Each channel of a 96-channel pipettor ends in a nozzle that takes a throw-away tip. That makes 96 a station and 19,200 a year.

The tip's bore is 5.2 mm at the mouth and narrows 0.07 mm per mm. It should seat 6.4 mm deep, 7 mm at most, with a stop the hand can feel. A soft 3.3 x 1 mm O-ring on the nozzle makes the seal, squeezed 15 to 18%.

Take the nozzle plate's top face as datum. The plate is 6 mm thick with 5.75 mm holes at 9 mm pitch, and holds the nozzle up against a 2 mm silicone mat. Between plate and block there are 3.0 mm for the nozzle's upper end and the mat, which needs 0.4 mm of squeeze. Under the plate lies a stripper up to 7.5 mm thick, with 5.9 mm holes. The tip must not touch it when seated.

Fitting or stripping a tip loads the nozzle with up to 5 N. Air passes through it, and drips and 70% ethanol reach it.

19,200 a year repay a mould. PVDF stands up to ethanol and takes up almost no water.

The cone is 4.75 mm at its end and widens 0.07 mm per mm, the same as the tip. The two meet 6.4 mm deep, and that is the stop the hand feels. The O-ring does the sealing, so the cone need not wedge.

The ring's groove lies 4.5 mm from the end with a floor of 3.4 mm, which stretches the ring 3%. In a seated tip the ring is squeezed about 16%. The groove would lock the part in a straight-pull mould, so it is turned afterwards. About 0.65 mm of wall remains over the bore.

The flange is 7 mm across and 1.4 mm thick, which leaves the mat 1.6 mm of the 3.0 mm. The mould parts at the flange's face, so no seam crosses the cone. The bore tapers from 2.5 to 2 mm to release its core pin.

The length is 22.4 mm: 1.4 of flange, 6 of plate, 7.5 of stripper, 7 of tip and 0.5 spare.

The part in CadQuery (millimetres):

```python
"""Nozzle."""

import cadquery as cq

PISTON_HEAD_T = 1.4
TIP_D, TIP_TAPER, TIP_CONE = 4.75, 0.07, 10  # tip cone 200
RING_D, RING_UP, RING_GROOVE = 3.4, 4.5, 1.25  # a soft O-ring, squeezed 16 to 18 %, seals and holds the tip, so the cone need not wedge
NOZZLE_L, NOZZLE_ROOT, NOZZLE_BORE, FLANGE_D, FLANGE_T = 22.4, 5.66, (2, 2.5), 7, PISTON_HEAD_T


def turned(*points):
    """A piece turned about z from its half section (radius, z)."""
    return cq.Workplane("XZ").polyline(points).close().revolve(360, (0, 0, 0), (0, 1, 0))


def nozzle_blank():
    """Its origin lies on the flange's sealing face."""
    end, cone = -NOZZLE_L, TIP_D + TIP_TAPER * TIP_CONE
    return turned((NOZZLE_BORE[0] / 2, end), (TIP_D / 2 - 0.2, end), (TIP_D / 2 + 0.1 * TIP_TAPER, end + 0.2), (cone / 2, end + TIP_CONE),
                  (NOZZLE_ROOT / 2, -FLANGE_T), (FLANGE_D / 2, -FLANGE_T), (FLANGE_D / 2, 0), (NOZZLE_BORE[1] / 2, 0))


groove = (
    cq.Workplane("XY", origin=(0, 0, RING_UP - NOZZLE_L))
    .circle(FLANGE_D / 2)
    .circle(RING_D / 2)
    .extrude(RING_GROOVE / 2, both=True)
)
nozzle = nozzle_blank().cut(groove)

result = nozzle
```
